Design the upright side of a bench instrument's case, 400 a year, one design for left and right; it joins the top, floor, front and rear, and the two sides carry up to 40 kg to six feet. Heights are from the floor's upper face and lengths from the side's middle: the top's underside is 152 mm up, the front and rear panels are 331.3 mm apart inside, M4 screws come through both of them 16.5 and 132.5 mm up, and more M4 screws come up through the feet and floor at 0 and ±150 mm. From the top, M5 studs with weld collars 6.5 mm wide and 1 mm high point down at ±120 mm; every screw, stud and foot lies 17 mm in from the case's outer side face, and valves inside begin 30 mm in.

Four neighbours meet this side at right angles, so it is a pan: 1.52 mm DC01 sheet, laser cut, with a 26 mm flange folded along each edge and then powder coated. The flanges stay inside the 30 mm limit. They stop 3.1 mm short of each corner, which keeps the folds from running into one another.

The sheet would hold only two turns of an M4 thread, so the front, rear and bottom flanges have 5.4 mm holes for clinched nuts. The top flange has 7 mm holes, which pass the studs' 6.5 mm collars and let the top lie flat. Even these holes keep 5.5 mm to the free edge and 10 mm to the bend.

The holes are symmetrical about mid-length, so the same panel turned round fits the other side.

If all six feet share the load, each takes 400/6 = 67 N, 16.2 mm from the upright. A strip 32 mm wide bends with a middle foot, but the flange ends 12.5 mm beyond the end feet's screws, which leaves 16 + 12.5 = 28.5 mm there. That strip bends at 67 x 16.2/(28.5 x 1.52²/6) = 99 MPa, below the 140 MPa at which DC01 may yield. An end foot reaches 140 MPa at 95 N and would take 100 N if the middle feet hung clear, so the bench must be flat enough for all six to bear.

CAD program (build123d, mm):

```python
"""Side panel. A pan with four flanges; x runs along the case and y up, both from the panel's middle,
which is 76 mm above the floor's upper face; z runs inward from the outer face.
MID_Z, DECK_Z and SIDE_Z are heights above the bench."""

from build123d import *

CASE_W, CASE_H, FOOT_H = 430, 152, 10
CASE_D = 350
SHEET = 1.52
PANEL_T = 3.04
BEND_R = 1.6
BEZEL_T = 12.7
MID_Z, DECK_Z = FOOT_H + CASE_H / 2, 163.5
SHELL_W, SHELL_FRONT, SHELL_BACK = CASE_W - 2, BEZEL_T + PANEL_T, CASE_D - 3
SHELL_L = SHELL_BACK - SHELL_FRONT
SIDE_H, SIDE_FLANGE = DECK_Z - FOOT_H - SHEET, 26
SIDE_Z = DECK_Z - SIDE_H / 2
FIX_X, FIX_Z = 197, 58  # case screws, from the middle of the front and rear panels
FOOT_Y, STUD_Y = (-150, 0, 150), (-120, 120)
CLINCH_HOLE, STUD_HOLE = 5.4, 7

corner = 2 * (BEND_R + SHEET)
with BuildPart() as side:
    for plane, span, length in ((Plane.XZ, SHELL_L, SIDE_H), (Plane.YZ, SIDE_H, SHELL_L)):
        with BuildSketch(plane):
            with Locations((0, 2 * SIDE_FLANGE)):
                RectangleRounded(span, 4 * SIDE_FLANGE, BEND_R + SHEET)
                RectangleRounded(span - 2 * SHEET, 4 * SIDE_FLANGE - 2 * SHEET, BEND_R, mode=Mode.SUBTRACT)
            Rectangle(span, 2 * SIDE_FLANGE, mode=Mode.INTERSECT)
        extrude(amount=(length - corner) / 2, both=True)
    inset = SHELL_W / 2 - FIX_X
    with BuildSketch(Plane.YZ):
        with Locations([(MID_Z - SIDE_Z + z, inset) for z in (-FIX_Z, FIX_Z)]):
            Circle(CLINCH_HOLE / 2)
    extrude(amount=SHELL_L, both=True, mode=Mode.SUBTRACT)
    for d, row, way in ((CLINCH_HOLE, FOOT_Y, 1), (STUD_HOLE, STUD_Y, -1)):
        with BuildSketch(Plane.XZ):
            with Locations([(y, inset) for y in row]):
                Circle(d / 2)
        extrude(amount=way * SIDE_H, mode=Mode.SUBTRACT)

result = side.part
```
